The two struts of a drone's leg must be joined by a part that also carries equipment. One design serves three places, 30,000 a year.

Datum: midway between the struts; x outward, y from strut to strut, z up along them. The struts are 20 mm carbon tubes at y = ±52.

- Outer side: a radar bracket 76 mm wide lies flat and continues past the part, upward in one place and downward in another. A notch in it, 16 mm wide about y = 0 and open from z = 0 down, leaves room for the tie's nut and its seat. Inner side: a compass plate reaches y = ±36, from z = −6 to 13. Either is held by M4 bolts at y = ±30, z = 0.
- A level 3 mm tie rod to the other leg crosses at y = 0, z = −9. It lies 16 degrees off x, falling outward, and its nut bears on the outer side.

In a hard landing the tie pulls inward with 105 N. Mud, spray and rinsing water reach the part.

Pulled at the middle and held at both struts, the brace is a beam: at most 105 N × 104 mm / 4 = 2.7 N m. I mould it in PA6-GF30, with slides for the strut sleeves.

Each sleeve is 34 mm tall and 25 mm outside, with a 20.1 mm bore for glue. Between them runs a 4 mm web, which rims on the inner side make 8 mm deep. On the outer side the rims are left out over the middle 78 mm, so the radar bracket lies on the web and can pass up or down. The inner pocket is 27 mm high and 79 mm long between the sleeves, and takes the compass plate. The inner rims stay whole and stiffen the middle.

Two 4.5 mm holes take the equipment's bolts. A round seat stands square to the tie, so its nut doesn't bend the rod; its 3.4 mm hole is drilled at that angle. Windows lighten the web between the middle and the bolts.

CAD program (CadQuery, mm):

```python
"""Leg brace."""

from math import cos, radians, sin, tan
import cadquery as cq

DRAFT = 1
BORE_DRAFT = 0.6
BOND = 0.1
CLEAR_M3 = 3.4
CLEAR_M4 = 4.5
LEG_D = 20
LEG_LEAN = 16
STRUT_Y = 52
FITTING_D = 25
BRACE_AT, BRACE_H, BRACE_T, BRACE_BOLT_Y = (72, 226), 34, 4, 30
TIE_AT = 63
TIE_SEAT = 4
BRACKET_HALF = 38

LEVEL = (cos(radians(LEG_LEAN)), 0, -sin(radians(LEG_LEAN)))  # outward and level, seen from a leg
TIE_HOLE = cq.Plane(origin=(0, 0, TIE_AT - BRACE_AT[0]), xDir=(0, 1, 0), normal=LEVEL)
drilled = True

half = BRACE_H / 2
lead = 0.5

part = cq.Workplane("YZ").rect(2 * STRUT_Y, BRACE_H - 2).extrude(6, taper=DRAFT)
part = part.union(cq.Workplane("YZ").rect(2 * STRUT_Y, BRACE_H - 2).extrude(-6, taper=DRAFT))

recess = cq.Sketch().rect(2 * STRUT_Y - 20, BRACE_H - 7).vertices().fillet(2)
for side in (-1, 1):
    part = part.cut(
        cq.Workplane("YZ", origin=(side * 6, 0, 0))
        .placeSketch(recess)
        .extrude(-side * (6 - BRACE_T / 2), taper=2)
    )
part = part.cut(
    cq.Workplane("YZ", origin=(7, 0, 0))
    .rect(2 * BRACKET_HALF + 2, BRACE_H + 2)
    .extrude(-(7 - BRACE_T / 2), taper=2)
)

# A bore that widens from its seat to a lead-in at each mouth.
seat_r = (LEG_D + BOND) / 2
wide_r = seat_r + (half - lead) * tan(radians(BORE_DRAFT))
socket = [
    (0, -half),
    (wide_r + lead, -half),
    (wide_r, -half + lead),
    (seat_r, 0),
    (wide_r, half - lead),
    (wide_r + lead, half),
    (0, half),
]
for side in (-1, 1):
    part = part.union(
        cq.Workplane("XY", origin=(0, side * STRUT_Y, -half)).circle(FITTING_D / 2).extrude(BRACE_H)
    )
    part = part.cut(
        cq.Workplane("XZ", origin=(0, side * STRUT_Y, 0))
        .polyline(socket)
        .close()
        .revolve(360, (0, 0, 0), (0, 1, 0))
    )

for window in ([(2, 10), (20, 10), (2, -3)], [(8, -10), (23, -10), (23, 7), (8, -4)]):
    profile = cq.Sketch().polygon(window + window[:1]).vertices().fillet(1.5)
    for x in (-BRACE_T, BRACE_T):
        opening = cq.Workplane("YZ").placeSketch(profile).extrude(x, taper=-2)
        part = part.cut(opening).cut(opening.mirror("XZ"))

part = part.cut(
    cq.Workplane("YZ")
    .pushPoints([(-BRACE_BOLT_Y, 0), (BRACE_BOLT_Y, 0)])
    .circle(CLEAR_M4 / 2)
    .extrude(BRACE_T, both=True)
)

part = part.union(cq.Workplane(TIE_HOLE).circle(11 / 2).extrude(TIE_SEAT, taper=20))
if drilled:
    part = part.cut(cq.Workplane(TIE_HOLE).circle(CLEAR_M3 / 2).extrude(6, both=True))

result = part
```
